A robot tool hangs from an upright aluminium channel, and this part joins the channel's top to the flat plate that bolts to the robot. The channel is 40 mm wide inside with a 3 mm web; from the web's inner face, the plate's four M4 screws come down at 8 and 22 mm, 6 mm either side of the middle, and reach 10 mm below the plate. A cylinder's tail comes up to 18 mm below the plate, from 13 mm off the web outward, and its bracket on the web ends 24 mm below the plate. The tool bends the joint with up to 6.4 N m, pulling the web's top away from the part; 40 a year.

The plate's outer screws lie 22 from the web, so the block is 28 deep. At 39.6 wide it drops between the channel's flanges. It is 14 high, which gives the plate's M4 screws their full 10 of thread and stays 4 above the cylinder's tail. I mill it from 6061.

The bending decides the underside. The web tips about the block's lowest edge, and the upper screws, 7 below the plate, resist. With a plain block that lever is only 7. A leg 5 thick runs 9 further down the web, ends 1 above the bracket and stretches the lever to 16. Each of the two upper screws then carries 6,400 / (2 x 16) = 200 N instead of about 460.

Those two M4 threads are 9 deep. Two more go through the leg and hold it to the web.

The part in CadQuery (millimetres):

```python
"""Head block; the web's inner face lies at x = -5 and the plate's underside at z = 150."""

import cadquery as cq

PITCH = {2: 0.4, 2.5: 0.45, 3: 0.5, 4: 0.7, 5: 0.8, 6: 1, 8: 1.25, 10: 1.5, 12: 1.75, 14: 2, 16: 2}
CHANNEL, CHANNEL_X, CHANNEL_Z = (46, 20, 3), -8, (10, 150)
WEB_X, CHANNEL_ROOM = CHANNEL_X + CHANNEL[2], 39.6
HEAD_SCREWS, HEAD_LEG_SCREWS, HEAD_LEG = [(y, 143) for y in (-14, 14)], [(y, 132) for y in (-14, 14)], (5, 9)
HEAD_BLOCK_H = 14
WRIST_PLATE_SCREWS = [(x, y) for x in (3, 17) for y in (-6, 6)]


def tap_drill(m):
    return round(m - PITCH[m] + 0.001, 1)


top = CHANNEL_Z[1]
web = cq.Workplane("YZ", origin=(WEB_X, 0, 0))

head = (
    cq.Workplane("XZ")
    .polyline([
        (WEB_X, top),
        (23, top),
        (23, top - HEAD_BLOCK_H),
        (WEB_X + HEAD_LEG[0], top - HEAD_BLOCK_H),
        (WEB_X + HEAD_LEG[0], top - HEAD_BLOCK_H - HEAD_LEG[1]),
        (WEB_X, top - HEAD_BLOCK_H - HEAD_LEG[1]),
    ])
    .close()
    .extrude(CHANNEL_ROOM / 2, both=True)
)
head = (
    head.copyWorkplane(cq.Workplane("XY", origin=(0, 0, top)))
    .pushPoints(WRIST_PLATE_SCREWS)
    .hole(4, HEAD_BLOCK_H)
)
head = head.copyWorkplane(web).pushPoints(HEAD_LEG_SCREWS).circle(4 / 2).cutBlind(HEAD_LEG[0])
head = head.copyWorkplane(web).pushPoints(HEAD_SCREWS).circle(4 / 2).cutBlind(9)
head = head.copyWorkplane(web).pushPoints(HEAD_SCREWS).circle(tap_drill(4) / 2).cutBlind(9 + 2 * PITCH[4])

result = head
```
